This is the left upright of a desktop printer's frame, spanning y 0–256 from the front and z 5–396 from the table; front and rear stay open beyond 21 mm from its outer face between z 25 and 376. M3 screws join it to floor and top through the wall (y 14/242, z 15/40/361/386) and through front and rear (33 mm in at z 15/386, 9 mm in at z 28/373), to tower mounts (y 94.5/163, z 72/109; y 87/133/156.5, z 361.3/380.5), an electronics cover (front and rear, 8 mm in, z 59.5/136.5/213.5), boards (102x100 about y 63, z 110; 56x42 about y 165, z 38) and a chain anchor (y 12.5, z 207/228). It also takes a screen on M4 (y 29, z 252/295), an M4 earth stud (y 215, z 35, in a 12 mm circle of bare metal) and leads at y/z 62/30, 36.5/212 and 235/70; it carries 45 N when lifted, and 150 a year are needed from a shop whose edge tumbler takes 300 mm.

One wall has to place two tower mounts, two boards and a cover, so all their holes belong in one laser-cut blank. I use 2.5 mm 5052 aluminium, which bends well and takes an M3 countersink 1.7 mm deep, so the heads of the frame and tower screws lie flush.

Two bends make a channel. Its front and rear flanges are 47 mm wide at top and bottom, where they hold two corner screws each, and 21 mm between, which leaves the openings free. The folds also stiffen the tall wall; 45 N is a light load for it.

Cover and boards fasten to 4.2 mm holes for clinched nuts and standoffs, because 2.5 mm is too thin for a useful M3 thread. The cover's six holes end 0.9 mm from the bends, and the four corner holes nearest them 2.3 mm, so folding would pull them oval: the blank gets 2.5 mm pilots for these ten, which are drilled to size after folding. Leads pass through 35, 30 and 16 mm holes sized for rubber grommets. Six 3 mm holes take cable ties.

At 391 mm the piece is too long for the tumbler, so its edges are brushed before powder coating. A 12 mm circle round the earth stud is masked on the outer face, because the earth terminal's washer must bear on bare metal.

The model, in CadQuery:

```python
"""Left side. x = 0 is the middle of the printer, so the outer face lies at x = -193; y is from the front, z from the table."""

import cadquery as cq

M3_HOLE = 3.4
M4_HOLE = 4.5
FLAT_HEADS = {3: (6.72, 2), 5: (11.2, 3), 8: (17.92, 5)}  # ISO 10642: head, key
CLINCH_D = 4.2  # hole for an M3 clinch nut or standoff
HALF_W, DEPTH, FLOOR_Z, TOP_Z = 193, 256, 5, 396
T, BEND_R = 2.5, 2.5
WALL_X, OUT_R = HALF_W - T, BEND_R + T
POST_W, RAIL_H, EAR_L, OPENING_R = 21, 20, 47, 8
FACE_SCREWS = [(160, 10), (184, 23)]  # x, and distance from top or bottom
WALL_SCREW_Y, WALL_SCREW_Z = 14, (10, 35)
LEFT_WINDOW = (33, 211, 308, 356, 4)
TIE_HOLES = [(214, 300), (93, 299), (162, 284), (214, 250), (162, 255), (92, 249)]
WALL_GROMMETS = {"Floor grommet": (62, 30), "Chain grommet": (36.5, 212), "Small grommet": (235, 70)}  # y, z
GROMMETS = {"Floor grommet": 35, "Chain grommet": 30, "Small grommet": 16}  # hole
COVER_SCREW_X, COVER_SCREW_Z = -185, (59.5, 136.5, 213.5)
FRAME_EARTH = (215, 35)
CONTROLLER_Y = 63
CONTROLLER_Z = 110
CONTROLLER_HOLES = (102, 100)
BRAKE_Y = 165
BRAKE_Z = 38
BRAKE_HOLES = (56, 42)
SCREEN_Z = 312
LUG_Y = 26.5
LUG_Z = (-60, -17)
TOWER_Y = 101.5
Z_MOTOR_Z = 41.5
Z_IDLER_Z = 372
ANCHOR_Y = 17.5
ANCHOR_Z = 218
HEIGHT = TOP_Z - FLOOR_Z


def pattern(y, z, across, along):
    """Four places round a centre."""
    return [(y + i * across / 2, z + j * along / 2) for i in (-1, 1) for j in (-1, 1)]


def swapped(points):
    return [(b, a) for a, b in points]


# Screws in the front and back flanges: x, z
FLANGE_SCREWS = [(-x, level) for x, z in FACE_SCREWS for level in (FLOOR_Z + z, TOP_Z - z)]
COVER_SCREWS = [(COVER_SCREW_X, z) for z in COVER_SCREW_Z]

# Countersunk screws in the wall: y, z
WALL_SCREWS = [(y, level) for y in (WALL_SCREW_Y, DEPTH - WALL_SCREW_Y) for z in WALL_SCREW_Z for level in (FLOOR_Z + z, TOP_Z - z)]
LOWER_SCREWS = [(TOWER_Y + y, Z_MOTOR_Z + z) for y in (-7, 61.5) for z in (30.5, 67.5)]
UPPER_SCREWS = [(TOWER_Y + y, Z_IDLER_Z + z) for y in (-14.5, 31.5, 55) for z in (-10.7, 8.5)]
ANCHOR_SCREWS = [(ANCHOR_Y - 5, ANCHOR_Z + z) for z in (-11, 10)]

# Plain holes in the wall: y, z
BOARD_HOLES = pattern(CONTROLLER_Y, CONTROLLER_Z, *CONTROLLER_HOLES) + pattern(BRAKE_Y, BRAKE_Z, *BRAKE_HOLES)
LUG_HOLES = [(T + LUG_Y, SCREEN_Z + z) for z in LUG_Z]

# Bent channel
inside = (
    cq.Workplane("XY", origin=(-WALL_X, T, FLOOR_Z))
    .box(EAR_L, DEPTH - 2 * T, HEIGHT, centered=False)
    .edges("|Z and <X")
    .fillet(BEND_R)
)
opening = (
    cq.Workplane("XY", origin=(POST_W - HALF_W, 0, FLOOR_Z + RAIL_H))
    .box(HALF_W - POST_W, DEPTH, HEIGHT - 2 * RAIL_H, centered=False)
    .edges("|Y")
    .fillet(OPENING_R)
)
y0, y1, z0, z1, window_r = LEFT_WINDOW
window = (
    cq.Workplane("XY", origin=(-HALF_W, y0, z0))
    .box(T, y1 - y0, z1 - z0, centered=False)
    .edges("|X")
    .fillet(window_r)
)
side = (
    cq.Workplane("XY", origin=(-HALF_W, 0, FLOOR_Z))
    .box(EAR_L, DEPTH, HEIGHT, centered=False)
    .edges("|Z and <X")
    .fillet(OUT_R)
    .cut(inside)
    .cut(opening)
    .cut(window)
)

# Front flange, then back flange (drawn in z, x)
side = (
    side.copyWorkplane(cq.Workplane("XZ"))
    .pushPoints(FLANGE_SCREWS)
    .cskHole(M3_HOLE, FLAT_HEADS[3][0], 90, depth=T)
    .pushPoints(COVER_SCREWS)
    .hole(CLINCH_D, T)
    .copyWorkplane(cq.Workplane("ZX", origin=(0, DEPTH, 0)))
    .pushPoints(swapped(FLANGE_SCREWS))
    .cskHole(M3_HOLE, FLAT_HEADS[3][0], 90, depth=T)
    .pushPoints(swapped(COVER_SCREWS))
    .hole(CLINCH_D, T)
)

# Countersinks from the outer face of the wall (drawn in z, y)
side = (
    side.copyWorkplane(cq.Workplane("ZY", origin=(-HALF_W, 0, 0)))
    .pushPoints(swapped(WALL_SCREWS + LOWER_SCREWS + UPPER_SCREWS + ANCHOR_SCREWS))
    .cskHole(M3_HOLE, FLAT_HEADS[3][0], 90, depth=T)
)

# Plain holes from the inner face of the wall
side = (
    side.copyWorkplane(cq.Workplane("YZ", origin=(-WALL_X, 0, 0)))
    .pushPoints(TIE_HOLES)
    .hole(3, T)
    .pushPoints(LUG_HOLES)
    .hole(M4_HOLE, T)
    .pushPoints(BOARD_HOLES)
    .hole(CLINCH_D, T)
    .pushPoints([FRAME_EARTH])
    .hole(4, T)
)
for name, place in WALL_GROMMETS.items():
    side = side.pushPoints([place]).hole(GROMMETS[name], T)

result = side
```
